Each battery basket on the aircraft has two flat end plates, 2 mm thick, held 448 mm apart between their inner faces by rods. I need the panel that closes the basket's outer side between them.

Each end plate has two slots for it, 16.2 × 2.2 mm, in line, with their centres 46 mm apart. On the side wall there is 90 mm of room between two rods. The panel carries no battery weight, only knocks and handling, but it hangs in the rotors' downwash, so air should pass through it. Keep it light. The same panel goes into a second, sloping place with identical slots. That makes 240 a year, outdoors with spray about.

The end plates are already pulled together by rods, so this panel needs no screws. I cut it flat from 2 mm 6061, 448 mm long and 86 mm wide, which leaves 2 mm to the rod on each side.

Two 16 mm tabs at each end, 46 mm apart, enter the slots. They reach 1.8 mm into the 2 mm plates, so they never stand proud, and the panel's shoulders butt against the inner faces.

To let the downwash through and save weight, I open it with two rows of nine 27 mm squares, set on their corners, and eight 18 mm circles between them. The diagonal strips that remain brace the panel. The narrowest, between the two squares of a pair, is 5 mm. The squares' corners have a 4 mm radius so that cracks have no sharp start. The long edges also carry shallow notches, 21 mm wide and 6 mm deep. Anodising follows.

CAD program (FreeCAD, mm):

```python
"""Narrow panel."""

import FreeCAD as App
import Part
from FreeCAD import Vector

Z = Vector(0, 0, 1)
SIDES = (1, -1)
TAB_PLAY = 0.2
LEG_Y = 250
CLAMP_PAD = 24
BASKET_T = 2
BASKET_Y = LEG_Y - CLAMP_PAD - BASKET_T
WIDE_PANEL, NARROW_PANEL, BASKET_TAB = 140, 86, 16
LATTICE, LATTICE_HOLE, LATTICE_CORNER = 46, 27, 4
PACK = (128, 360, 146)
STRAP_W = 20
NOTCH_DEPTH = (WIDE_PANEL - PACK[0]) / 2


def plate(x, length, width):
    return Part.makeBox(length, width, BASKET_T, Vector(x - length / 2, -width / 2, 0))


def rounded_cutter(length, width, radius):
    """A block with rounded upright edges, reaching 1 mm past both faces of the panel."""
    block = Part.makeBox(length, width, BASKET_T + 2, Vector(-length / 2, -width / 2, -1))
    return block.makeFillet(radius, [e for e in block.Edges if e.BoundBox.ZLength > 1])


def grid(dx, dy, nx, ny):
    return [Vector((i - (nx - 1) / 2) * dx, (j - (ny - 1) / 2) * dy, 0)
            for i in range(nx) for j in range(ny)]


def panel_tabs(width):
    return [s * (width / 2 - BASKET_TAB - 4) for s in SIDES]


width = NARROW_PANEL

rows, columns = round(width / LATTICE), int(2 * BASKET_Y / LATTICE)
pitch = (width - 6) / rows

blank = plate(0, width, 2 * BASKET_Y)
tabs = [plate(x, BASKET_TAB, 2 * (BASKET_Y + BASKET_T - TAB_PLAY)) for x in panel_tabs(width)]
blank = blank.multiFuse(tabs).removeSplitter()

diamond = rounded_cutter(LATTICE_HOLE, LATTICE_HOLE, LATTICE_CORNER).rotated(Vector(0, 0, 0), Z, 45)
cutters = [diamond.translated(p) for p in grid(pitch, LATTICE, rows, columns)]

cutters += [Part.makeCylinder(LATTICE_HOLE / 3, BASKET_T + 2, p - Z)
            for p in grid(pitch, LATTICE, rows - 1, columns - 1)]

notch = rounded_cutter(2 * NOTCH_DEPTH, STRAP_W + 1, 2)
cutters += [notch.translated(p) for p in grid(width, LATTICE, 2, columns - 1)]  # notches for the battery straps of the basket's floor panel, which shares this pattern; no strap lies in them here

result = blank.cut(cutters)
Part.show(result)
```
